A window gearbox passes its torque through a rubber ring into this piece, which turns the output shaft. Heights are from the floor of the wheel that holds the rubber.

- Shaft: 7 mm square above a shoulder at 8.7, with its corners turned to 9 mm across; a retaining clip sits at 10.95.
- Wheel: its rim, inner radius 21.6 mm, and its hub, 23 mm across, rise to 8.5; it must stay free to twist.
- Rubber: 6.5 mm high, with three slits 2.0 mm wide, 120° apart, open outward from radius 13.6.
- Torque: 10 N m, either way, at each of 20,000 stalls.
- Greased and closed in.
- 200,000 a year, so no machining after forming if possible.

The shaft's small square sets the material. At 10 N m each flat is pressed with 1.3 kN, about 230 MPa on average and twice that at the corner. The disc is 2 mm stainless 420, hardened to 42 HRC after forming. A hardened carbon steel would also serve in this greased space and cost less.

A progressive die pierces the 7.2 mm square and bends three tabs down from ears beside them, so each tab stands on a radial line and pushes the rubber squarely. The bends have a 3 mm inside radius.

The tabs reach from radius 14 to 20.5, inside the rim, and end 0.5 mm above the floor. Each takes 193 N, which bends it to about 280 MPa. The disc itself lies 0.2 mm above the wheel's hub, so it also keeps the wheel from lifting.

The model, in OpenSCAD:

```openscad
// Drive disc. Here z = 0 lies 6.5 mm below the wheel's floor.

$fn = 96;

PLAY = 0.2;
WHEEL_FLOOR = 6.5;
HUB_R = 11.6;
SQUARE = 7;
DISC_Z = 15.2;
DISC_T = 2;
DISC_TAB = [14, 20.5];  // from and to, along the radius
DISC_SIDE = [
    [-10, DISC_Z + DISC_T],
    [DISC_T / 2, DISC_Z + DISC_T, 2.5 * DISC_T],
    [DISC_T / 2, WHEEL_FLOOR + 0.5]
];

edge = DISC_SIDE[0][0];
top = DISC_SIDE[0][1];
side = DISC_SIDE[1][0];
bend = DISC_SIDE[1][2];
foot = DISC_SIDE[2][1];

// points of an arc around c, from angle a to angle b
function arc(c, r, a, b, n = $fn / 4) =
    [for (i = [0:n]) c + r * [cos(a + (b - a) * i / n), sin(a + (b - a) * i / n)]];

// flat arm, with its outer corner rounded
module arm() {
    translate([0, 0, DISC_Z])
        linear_extrude(DISC_T)
            polygon(concat(
                [[0, edge]],
                arc([DISC_TAB[1] - bend, edge + bend], bend, 270, 360),
                [[DISC_TAB[1], -2 * DISC_T], [0, -2 * DISC_T]]
            ));
}

// tab bent down from the arm, with concentric bends
module tab() {
    translate([DISC_TAB[0], 0, 0])
        rotate([90, 0, 90])
            linear_extrude(DISC_TAB[1] - DISC_TAB[0])
                polygon(concat(
                    [[-2 * DISC_T - 0.5, top]],
                    arc([side - bend, top - bend], bend, 90, 0),
                    [[side, foot], [side - DISC_T, foot]],
                    arc([side - bend, top - bend], bend - DISC_T, 0, 90),
                    [[-2 * DISC_T - 0.5, DISC_Z]]
                ));
}

module disc() {
    translate([0, 0, DISC_Z])
        cylinder(r = HUB_R - 0.5, h = DISC_T);
    for (angle = [0, 120, 240])
        rotate(angle) {
            arm();
            tab();
        }
}

module square_hole() {
    translate([0, 0, DISC_Z - 1])
        linear_extrude(DISC_T + 2)
            square(SQUARE + PLAY, center = true);
}

difference() {
    disc();
    square_hole();
}
```
